Each shoulder strap of the vest ends at a wire ring on the upper chest. Design what holds that ring to the vest.

The ring is an oval of 4 mm wire, with a straight bar 34 mm long and 42 mm of room inside. The other bar lies 12 mm away and takes the shoulder strap's tongue. Behind the ring, counted from the centre of the bar you hold, 35 mm of the vest's face is free. The vest is 3 mm neoprene, which stretches and tears at single stitches.

An air muscle hangs on the right strap, so count on 290 N in the worst case. The ring must be able to tilt as the shoulder moves. Two per vest, 100 a year, and the same piece for left and right.

A loop of webbing lets the ring tilt and spreads the load over the soft vest. I take 38 mm webbing, 1 mm thick. Midway between the bars, the ring's 42 mm opening leaves it 2 mm at each side. On the bar it is 4 mm wider than the 34 mm straight, so 2 mm at each edge lie on the bends, where the wire's inner side, on which the webbing pulls, curves in by 0.5 mm; soft webbing follows that. 290 N makes 7.6 N per millimetre of width.

The strip is folded round the bar and laid back on itself. Both layers end 24 mm behind the bar's centre, inside the 35 mm that is free. The upper layer needs the first 7 mm to come down from the bar. That leaves 17 mm where both lie flat, and the seams go there, through two layers and the vest, so that no single row takes the pull.

The strip is hot cut to length. It is symmetrical, so one piece serves both shoulders.

The part in FreeCAD (millimetres):

```python
"""Shoulder tab. The origin is on the vest's face, midway between the ring's two bars: the bar that the tab holds is at x = 6,
y points away from the vest, and z runs along the bar."""

import math
import FreeCAD as App
import Part
from FreeCAD import Vector

WEB_T = 1
RING_WIRE = 4
RING_SPAN = 12
SHOULDER_WEB = 38
TAB_L = 24


def polar(radius, angle):
    return Vector(radius * math.cos(math.radians(angle)), radius * math.sin(math.radians(angle)), 0)


EYE_R = (RING_WIRE + WEB_T) / 2
BAR_H = WEB_T + RING_WIRE / 2  # the centre of the ring's bar over the vest's face


def strip_path(turns):
    """The straights of a band that is laid round circles (x, y, radius; positive turns left), each from where it leaves one to where it meets the next."""
    straights = []
    for (x0, y0, r0), (x1, y1, r1) in zip(turns, turns[1:]):
        heading = math.degrees(math.atan2(y1 - y0, x1 - x0) - math.asin((r1 - r0) / math.hypot(x1 - x0, y1 - y0)))
        straights.append((Vector(x0, y0, 0) - polar(r0, heading + 90), Vector(x1, y1, 0) - polar(r1, heading + 90), heading))
    return straights


TAB_TURNS = [(RING_SPAN / 2 + TAB_L, WEB_T / 2, 0), (RING_SPAN / 2, BAR_H, -EYE_R),
             (RING_SPAN / 2 + 7, 1.5 * WEB_T + 4.1, 4), (RING_SPAN / 2 + TAB_L, 1.5 * WEB_T + 0.1, 0)]
turns = TAB_TURNS
width = SHOULDER_WEB

straights = strip_path(turns)
sides = []
for side in (WEB_T / 2, -WEB_T / 2):
    lines = [(a + polar(side, heading + 90), b + polar(side, heading + 90), heading) for a, b, heading in straights]
    edges = [Part.LineSegment(lines[0][0], lines[0][1]).toShape()]
    for (x, y, r), (_, b, h0), (c, d, h1) in zip(turns[1:], lines, lines[1:]):
        middle = Vector(x, y, 0) + polar(side - r, (h0 + h1) / 2 + 90)
        edges.append(Part.Arc(b, middle, c).toShape())
        edges.append(Part.LineSegment(c, d).toShape())
    sides.append(edges)
start, finish = [Part.LineSegment(end + polar(WEB_T / 2, heading + 90), end - polar(WEB_T / 2, heading + 90)).toShape()
                 for end, heading in (straights[0][::2], straights[-1][1:])]

profile = Part.Face(Part.Wire(sides[0] + [finish] + sides[1][::-1] + [start]))
profile.translate(Vector(0, 0, -width / 2))
band = profile.extrude(Vector(0, 0, width))

result = band
Part.show(result)
```
